Somewhere to park the teach pendant on the side of a bench machine, please. The pendant is 70 mm wide, 30 mm thick and weighs 0.4 kg. Its cord leaves from the bottom end through a bush 12 mm across, and stays plugged in, so it can't be threaded through a closed hole.

It mounts on a flat, upright aluminium face, 100 mm wide, with a 4 mm wall behind it. There are two M3 threads in that face, level with each other and 15 mm either side of its centre line. People must be able to lift the pendant out and drop it back with one hand, and a service person must reach the screws from the front. Indoor use, 300 a year.

An open pocket folded from one sheet does this without welding. I use 1.5 mm steel, laser-cut, bent and powder coated; 4 N of pendant asks for no more.

Inside, the pocket is 77 mm wide and 37 mm deep, so the pendant drops in with about 7 mm of play each way. Two 12 mm lips leave a 56 mm opening in front. That is narrower than the 70 mm pendant, which can't fall forward, but wide enough for the cord.

The floor has a 16 mm slot, open at its front edge. The cord and its 12 mm bush slide in from the front while the pendant is lowered.

The side walls stop at 50 mm, while the back goes on to 70 mm. The two screw holes sit at 60 mm, above the pocket, so a key reaches them straight from the front.

The model, in CadQuery:

```python
"""Pendant holder."""

import cadquery as cq

BOTH = (-1, 1)
CLEARANCE = {3: 3.4, 4: 4.5, 5: 5.5, 6: 6.6, 8: 9}
THIN = 1.5
BEND_R = 1.5
HOLSTER_W = 80
HOLSTER_D = 40
HOLSTER_H = 50
HOLSTER_BACK = 70
HOLSTER_SCREW = (15, 60)


def block(depth, width, height, x=0, z=0):
    """A box centred on y, with its low x and z sides at the given places."""
    return cq.Workplane("XY", origin=(x, 0, z)).box(depth, width, height, centered=(False, True, False))


half, lip, low = HOLSTER_W / 2, 12, BEND_R + THIN + 0.5
outer_r = BEND_R + THIN

wrap = (
    block(HOLSTER_D, HOLSTER_W, HOLSTER_H - low, z=low)
    .edges("|Z").fillet(outer_r)
    .cut(
        block(HOLSTER_D - 2 * THIN, HOLSTER_W - 2 * THIN, HOLSTER_H - low, x=THIN, z=low)
        .edges("|Z").fillet(BEND_R)
    )
    .cut(block(2 * THIN, 2 * (half - lip), HOLSTER_H - low, x=HOLSTER_D - 2 * THIN, z=low))
)

# floor
floor = (
    cq.Workplane("XZ")
    .moveTo(0, 10)
    .lineTo(0, outer_r)
    .tangentArcPoint((outer_r, 0), relative=False)
    .lineTo(HOLSTER_D - 8, 0)
    .lineTo(HOLSTER_D - 8, THIN)
    .lineTo(outer_r, THIN)
    .tangentArcPoint((THIN, outer_r), relative=False)
    .lineTo(THIN, 10)
    .close()
    .extrude(half - 6, both=True)
)

# for the pendant's cord
cord = block(44, 16, THIN, x=HOLSTER_D - 8 - 44 / 2).edges("|Z").fillet(6)

back = (
    block(THIN, 2 * (half - 6), HOLSTER_BACK - HOLSTER_H, z=HOLSTER_H)
    .edges("|X and >Z").fillet(4)
)

screws = (
    cq.Workplane("YZ")
    .pushPoints([(s * HOLSTER_SCREW[0], HOLSTER_SCREW[1]) for s in BOTH])
    .circle(CLEARANCE[3] / 2)
    .extrude(THIN)
)

result = wrap.union(floor).cut(cord).union(back).cut(screws)
```
